- Brings a gearmotor's rotation into a vacuum box, where an arm swings a valve flap by 90°.
- Datum: the arm's middle plane, positions measured outward along the axis.
- The arm is 30 wide with a 16 mm bore, and is fixed by a 5 mm cross pin at 0.
- Two dry bronze bushes, 16.02 in bore before they are pressed in, sit at 60 to 85 and 101 to 126. They are 22.04 outside in a 22 mm housing, which closes the bore by about 0.03. Two rubber lip seals for a 16 mm shaft follow, up to 140, then a loose bronze thrust washer to 142 with a 16.5 bore.
- The motor's face is at 152. Its flat tongue, 12 x 5, reaches in by 10.4, with its long side parallel to the cross pin.
- Torque: 12 N m, at most 20. Vacuum draws the part inward.
- It must come out toward the motor, as the box is welded.
- Argon and silicon monoxide inside, air outside.
- 20 a year, one per furnace.

Since the shaft can only leave toward the motor, its one shoulder is at that end and everything inward is a plain journal. The journal is 15.95 mm, which leaves 16.02 - 0.03 - 15.95 = 0.04 mm of play in the pressed bushes, and it is ground for the seal lips. The cross hole passes both lips on the way in and out, and sharp rims could cut them: they are rounded by 0.5 mm, and polished before the shaft is fitted.

At 20 N m the full section sees 16 x 20,000 / (π x 15.95³) = 25 MPa of torsion. The cross pin is the weaker point: 20,000 / 15.95 = 1,250 N on each end of a 5 mm pin, or 64 MPa.

The head is 24 mm across and bears on the washer. Air pushes the shaft inward with only 0.1 x 200 mm² = 20 N, but without a shoulder it would still creep in.

The head also takes the motor's tongue in a 12 x 5 mm slot. In a 16 mm end that slot would leave 2 mm at each side; here 6 mm remain. The head stops 0.5 mm short of the motor's face.

The slot is 11 mm deep. At 10 mm its floor would be at 141.5 and the tongue's tip at 141.6, and ordinary tolerances of 0.1 to 0.2 mm on housing, washer, head and tongue would use up that 0.1 mm; the motor's screws would then jam the head on the washer. With the floor at 140.5 there is 1.1 mm, more than the 4 x 0.2 = 0.8 mm that these can add up to, and it still lies outside the seals. The slot's last 1.5 mm lie in the journal, where 2 mm remain at each side. Taken as a tube with that wall and a mean area of 127 mm², it sees about 20,000 / (2 x 127 x 2) = 39 MPa at 20 N m, still less than the pin.

304L turned from bar does not rust under the seals.

The model, in build123d:

```python
"""Flap shaft. Its head bears on the washer when the vacuum draws it in."""

from build123d import *

CUT = Mode.SUBTRACT
PLANES = {"X": Plane.YZ, "Y": Plane.XZ, "Z": Plane.XY}
CENTRE = ((0, 0),)


def pad(sketch, a, b, axis="Z", mode=Mode.ADD):
    """Extrudes a sketch from a to b along the axis."""
    low, high = sorted((a, b))
    plane = PLANES[axis].offset(-high if axis == "Y" else low)
    extrude(plane * sketch, high - low, dir=plane.z_dir, mode=mode)


def outline(points):
    """A closed outline; a third number rounds that corner."""
    with BuildSketch(mode=Mode.PRIVATE) as s:
        with BuildLine():
            Polyline(*[p[:2] for p in points], close=True)
        make_face()
        for p in points:
            if len(p) > 2:
                fillet(s.vertices().sort_by_distance((p[0], p[1], 0))[0], p[2])
    return s.sketch


def block(u, v, w, r=0, axis="Z", mode=Mode.ADD):
    """A rectangle over the spans u and v, with corner radius r, extruded over w; one number is a centred size."""
    u, v, w = (s if isinstance(s, tuple) else (-s / 2, s / 2) for s in (u, v, w))
    with BuildSketch(mode=Mode.PRIVATE) as s:
        with Locations((sum(u) / 2, sum(v) / 2)):
            Rectangle(abs(u[1] - u[0]), abs(v[1] - v[0]))
        if r:
            fillet(s.vertices(), r)
    pad(s.sketch, *w, axis, mode)


def rod(d, a, b, at=CENTRE, axis="Z", mode=Mode.ADD):
    with BuildSketch(mode=Mode.PRIVATE) as s:
        with Locations(*at):
            Circle(d / 2)
    pad(s.sketch, a, b, axis, mode)


def drill(d, a, b, at=CENTRE, axis="Z"):
    rod(d, a, b, at, axis, CUT)


def turned(profile, at=Location(), mode=Mode.ADD, arc=360):
    """Revolves an outline of (r, z) about the place's z."""
    revolve(at * (Plane.XZ * outline(profile)), Axis.Z.located(at), arc, mode=mode)


def stepped(z, *steps, at=Location(), mode=Mode.ADD):
    """A stepped round from z; each step is (diameter, the z where it ends)."""
    profile = [(0, z)]
    for d, end in steps:
        profile += [(d / 2, z), (d / 2, end)]
        z = end
    turned(profile + [(0, z)], at, mode)


FLAP_BOSS_Y = (60, 152)
FLAP_SHAFT_D = 15.95
FLAP_WASHER_T = 2
FLAP_HEAD_D = 24
FLAP_HEAD_ROOM = 12
FLAP_WASHER_Y = FLAP_BOSS_Y[1] - FLAP_HEAD_ROOM
journal = FLAP_SHAFT_D

end = FLAP_BOSS_Y[1] - 0.5
with BuildPart() as p:
    stepped(-15, (journal, FLAP_WASHER_Y + FLAP_WASHER_T), (FLAP_HEAD_D, end), at=Rot(0, 0, 90))  # keeps the surface's seam off the cross hole
    chamfer(p.edges().sort_by(Axis.Z)[0], 1)
    drill(4.97, -8, 8, axis="X")
    fillet(p.edges().filter_by(GeomType.BSPLINE), 0.5)  # the cross hole's rims, which pass both seal lips; polished
    block(12, 5, (end - 11, end), 2.4, mode=CUT)  # 1.1 deeper than the motor's tongue reaches

result = p.part
```
